Pilots fit video transmitters of different makes, and the plugs never line up. This carrier lets them shift the transmitter 9 mm lengthwise and lock it.

Datum: the carrier's centre, on the top face of a 2.5 mm deck.
- The deck has a slot 23 mm long and 3.4 mm wide along the travel.
- An M3 screw with a washer comes up through the slot at the centre. Its tip ends 3.2 mm above the deck.
- Transmitters sit on top: a 20 mm square with M2 screws from above, or a 25 to 25.5 mm square with M1.6 screws from below.
- Roof posts leave 17.7 mm free to each side of the centre line.

The transmitter weighs up to 30 g and sees 10 g of acceleration. Fingers will push on one corner only, and it mustn't jam. It must not conduct. 400 a year.

The part needs small pockets from both sides and a key underneath. It is printed in PA12 powder, which insulates and needs no tool.

An X with 5 mm legs, 4 mm thick and 30.5 mm across, reaches both screw patterns with little material. The M2 screws form their threads in 1.6 mm holes. The M1.6 screws pass through short slots that cover 25 to 25.5 mm, with their heads sunk 2 mm from below so the X lies flat.

The key underneath is 3 mm wide, 2 mm deep and 14 mm long. With 0.4 mm of play it can turn by less than 2 degrees when one leg is pushed. It is parted in the middle for the screw.

A square nut drops into a 5.8 mm pocket, can't turn, and ends flush with the screw's tip. At 0.25 N m the screw clamps with about 417 N. Friction of 0.15 then holds 62 N, where the transmitter pulls 3 N.

CAD program (FreeCAD, mm):

```python
"""Slider."""

import math
import FreeCAD as App
import Part
from FreeCAD import Vector

LEAD_IN = 0.3  # at the mouth of the nut's pocket and the lower edges of the key
PRINTED_CLEAR_D = 3.4  # for the M3 clamp screw
SLIDER_T = 4
SLIDER_LEG_W, SLIDER_CROTCH_R = 5, 2
VTX_SMALL, VTX_PILOT_D = 20, 1.6  # 20 x 20 transmitters: M2 screws from above form their thread
VTX_LARGE, VTX_CLEAR_D = (25, 25.5), 1.8  # 25.5 x 25.5 transmitters, and 25 x 25: M1.6 screws from below, in short slots
VTX_HEAD_D, VTX_HEAD_DEPTH = 3.4, 2  # room for their heads
SLIDER_SLOT_AT, SLIDER_SLOT_L, SLIDER_SLOT_W = 7.8, 5, 1.8
POCKET_W, POCKET_DEPTH = 5.8, 2.6  # the clamp screw ends flush with the square nut
KEY_L, KEY_W, KEY_H, KEY_R, KEY_GAP = 14, 3, 2, 1, 4


def slot(at, length, width, height, angle):
    """A slot along a ray at the angle, its middle at the distance at, its length between the arcs' centres."""
    x0, x1, r = at - length / 2, at + length / 2, width / 2
    outline = [
        Part.LineSegment(Vector(x0, -r, 0), Vector(x1, -r, 0)),
        Part.Arc(Vector(x1, -r, 0), Vector(x1 + r, 0, 0), Vector(x1, r, 0)),
        Part.LineSegment(Vector(x1, r, 0), Vector(x0, r, 0)),
        Part.Arc(Vector(x0, r, 0), Vector(x0 - r, 0, 0), Vector(x0, -r, 0)),
    ]
    face = Part.Face(Part.Wire([c.toShape() for c in outline]))
    return face.extrude(Vector(0, 0, height)).rotated(Vector(0, 0, 0), Vector(0, 0, 1), angle)


near, far = (side / math.sqrt(2) for side in VTX_LARGE)

legs = [slot(0, 2 * far, SLIDER_LEG_W, SLIDER_T, angle) for angle in (45, -45)]
slider = legs[0].fuse(legs[1]).removeSplitter()
crotches = [
    e for e in slider.Edges
    if abs(e.CenterOfMass.z - SLIDER_T / 2) < 1e-4
    and math.hypot(e.CenterOfMass.x, e.CenterOfMass.y) < SLIDER_LEG_W
]
slider = slider.makeFillet(SLIDER_CROTCH_R, crotches)

for angle in (45, 135, 225, 315):
    slider = slider.cut(slot(SLIDER_SLOT_AT, SLIDER_SLOT_L - SLIDER_SLOT_W, SLIDER_SLOT_W, SLIDER_T, angle))
    for width, depth in ((VTX_CLEAR_D, SLIDER_T), (VTX_HEAD_D, VTX_HEAD_DEPTH)):
        slider = slider.cut(slot((near + far) / 2, far - near, width, depth, angle))
for x in (-VTX_SMALL / 2, VTX_SMALL / 2):
    for y in (-VTX_SMALL / 2, VTX_SMALL / 2):
        slider = slider.cut(Part.makeCylinder(VTX_PILOT_D / 2, SLIDER_T, Vector(x, y, 0)))

slider = slider.cut(Part.makeBox(
    POCKET_W, POCKET_W, POCKET_DEPTH, Vector(-POCKET_W / 2, -POCKET_W / 2, SLIDER_T - POCKET_DEPTH)))
slider = slider.cut(Part.makeCylinder(PRINTED_CLEAR_D / 2, SLIDER_T))

for x in (-KEY_L / 2, KEY_GAP / 2):
    key = Part.makeBox((KEY_L - KEY_GAP) / 2, KEY_W, KEY_H, Vector(x, -KEY_W / 2, -KEY_H))
    key = key.makeFillet(KEY_R, [e for e in key.Edges if abs(e.CenterOfMass.z + KEY_H / 2) < 1e-4])
    slider = slider.fuse(key)
slider = slider.removeSplitter()

key_edges = [e for e in slider.Edges if abs(e.CenterOfMass.z + KEY_H) < 1e-4]
pocket_edges = [
    e for e in slider.Edges
    if abs(e.CenterOfMass.z - SLIDER_T) < 1e-4
    and math.hypot(e.CenterOfMass.x, e.CenterOfMass.y) < POCKET_W / 2 + LEAD_IN
]
slider = slider.makeChamfer(LEAD_IN, key_edges + pocket_edges)

result = slider
Part.show(result)
```
